Two motors lie half sunk in the front case of a toy's drive module. This part holds them from behind and keeps the leads out of the case seam. X from the middle, Y up from the floor, Z back from the seam.

The cans are 20.1 mm round with flats at Z ±7.55, axes at X ±10.9, Y 67.4 to 92.4, with a 6.1 mm boss below. Posts for 2.2 mm screws end at Z 7.7, at (±23.3, 75). The circuit board's underside is at Z 11.2, and the heads of its screws reach down to Z 9.4, at (14.5, 80), (-14.5, 86) and (±14.5, 118). Its plugs hang down to Z 1.4 within X -13 to 15, Y 101 to 112. Leads of 1 to 1.2 mm loop in front of them, within X ±18 and up to Y 120. The battery's face is at Z -10.5. Keep within X ±25.9 and Y 66 to 124.

The motors must not turn or rattle when the toy falls. One per robot, 30,000 a year.

One ABS moulding does both jobs, which saves a part and a step. A 1.3 mm plate rests on the posts and ends at Z 9, clear of the board by 2.2 mm and of its screws' heads by 0.4 mm.

Under it, ribs at Y 70 and 80 are cut to the cans 0.04 mm undersize, so that two screws squeeze both motors, and the flats stop them turning. Alone, this squeeze would be too small to be sure: the case's own seats are 0.01 mm oversize, which leaves 0.03 mm, while can, case seat, posts and clamp seat, at ±0.05 mm each, together vary by about 0.1 mm. A motor could then lie 0.07 mm loose and rattle. So the flat of each seat at Y 70 and 80 has two crush ridges 0.15 mm high, which still press by 0.08 mm in that case. They crush, or the plate bows, by 0.18 mm as a rule and by up to 0.28 mm; even then the plate clears the board screws' heads by about 0.1 mm. A third rib, at Y 66.7, closes round the front bosses.

For the leads, a fence with 1.2 mm walls 42.6 mm apart runs from the plate through the seam to Z -9, 1.5 mm short of the battery. A lead inside it can't get pinched between the case halves. The fence is open toward the motors, where their leads come in. A 37 mm square window in the plate lets the board's plugs hang into the bay. Ribs and fence all draw toward the same mould half.

The part in build123d (millimetres):

```python
"""Motor clamp. Shuts the motors' seats from behind, and fences the leads in, away from seam and screws. X from the middle, Y up from the floor, Z back from the seam"""

import math
from build123d import *

PITCH = 8
GAP = 0.1  # small clearance
ROOF = 1.2
WEB = 1
DRAFT = 0.5
SHELL = 2
SHELL_R = 2
RIB = 1.4
SCREW_CLEAR = 2.5
BOSS_D = 4.4
MOTOR_X, MOTOR_Z = 10.9, 67.4
MOTOR_D = 20.1
MOTOR_FLATS = 15.1
MOTOR_L = 25
MOTOR_BOSS = 6.1
CRADLES = (70, 80)
CLAMP_SQUEEZE = 0.04
RIDGE_X, RIDGE_W, RIDGE_H = 2, 0.4, 0.15  # crush ridges on the seats' flats: distance from the motor's axis, width and height
CLAMP_W, CLAMP_Z, CLAMP_T, CLAMP_SCREWS = 45.4, 7.7, 1.3, [(-23.3, 75), (23.3, 75)]
BAY_W, BAY_Y0, BAY_Y1, BAY_Z, BAY_WINDOW = 42.6, 82, 122.2, -9, 37  # the room for the leads, inside the clamp's fence
FAR = 200


def drafted(x0, x1, y0, y1, z0, z1, grow=False, draft=DRAFT):
    """A block of these sizes at z0 whose sides lean in by the draft, or out."""
    lean = (z1 - z0) * math.tan(math.radians(-draft if grow else draft))
    return Solid.make_wedge(x1 - x0, z1 - z0, y1 - y0, lean, lean, x1 - x0 - lean, y1 - y0 - lean, Plane((x0, y1, z0), (1, 0, 0), (0, -1, 0)))


def motor_can(more, z0, z1):
    with BuildSketch(Plane.XY.offset(z0)) as section:
        Circle(MOTOR_D / 2 + more)
        Rectangle(FAR, MOTOR_FLATS + 2 * more, mode=Mode.INTERSECT)
    return Solid.extrude(section.sketch.face(), (0, 0, z1 - z0))


def add_motor_seats(more):
    """Cuts the ribs to the motors' cans and front bosses."""
    can = motor_can(more, 0, MOTOR_L + GAP)
    with Locations(*[Location((side * MOTOR_X, MOTOR_Z, 0), (-90, 0, 0)) for side in (1, -1)]):
        add(can, mode=Mode.SUBTRACT)
        Cylinder(MOTOR_BOSS / 2 + more, 2 * SHELL, mode=Mode.SUBTRACT)


x, y0, y1 = CLAMP_W / 2, MOTOR_Z - RIB, BAY_Y1 + RIB
with BuildPart() as part:
    with BuildSketch(Plane.XY.offset(CLAMP_Z)):
        with Locations((0, y0)):
            Rectangle(CLAMP_W, y1 - y0, align=(Align.CENTER, Align.MIN))
        with Locations((0, CLAMP_SCREWS[0][1])):
            RectangleRounded(2 * CLAMP_SCREWS[1][0] + BOSS_D, PITCH, WEB)  # ears
        with Locations((0, BAY_Y1 - ROOF - BAY_WINDOW / 2)):
            RectangleRounded(BAY_WINDOW, BAY_WINDOW, SHELL_R, mode=Mode.SUBTRACT)
        with Locations(*CLAMP_SCREWS):
            Circle(SCREW_CLEAR / 2, mode=Mode.SUBTRACT)
    extrude(amount=CLAMP_T)
    for y in (y0 + RIB / 2, *CRADLES):
        add(drafted(GAP - x, x - GAP, y - ROOF / 2, y + ROOF / 2, 2 * GAP, CLAMP_Z, grow=True))
    bay = BAY_W / 2
    add(drafted(-bay - ROOF, bay + ROOF, BAY_Y0, BAY_Y1 + ROOF, BAY_Z, CLAMP_Z, grow=True) - drafted(-bay, bay, 0, BAY_Y1, BAY_Z, CLAMP_Z))
    add_motor_seats(-CLAMP_SQUEEZE)
    flat = MOTOR_FLATS / 2 - CLAMP_SQUEEZE
    with Locations(*[(side * MOTOR_X + off, y) for side in (1, -1) for off in (-RIDGE_X, RIDGE_X) for y in CRADLES]):
        add(drafted(-RIDGE_W / 2, RIDGE_W / 2, -ROOF / 2, ROOF / 2, flat - RIDGE_H, CLAMP_Z, grow=True))  # they press on the cans whatever the spread

result = part.part
```
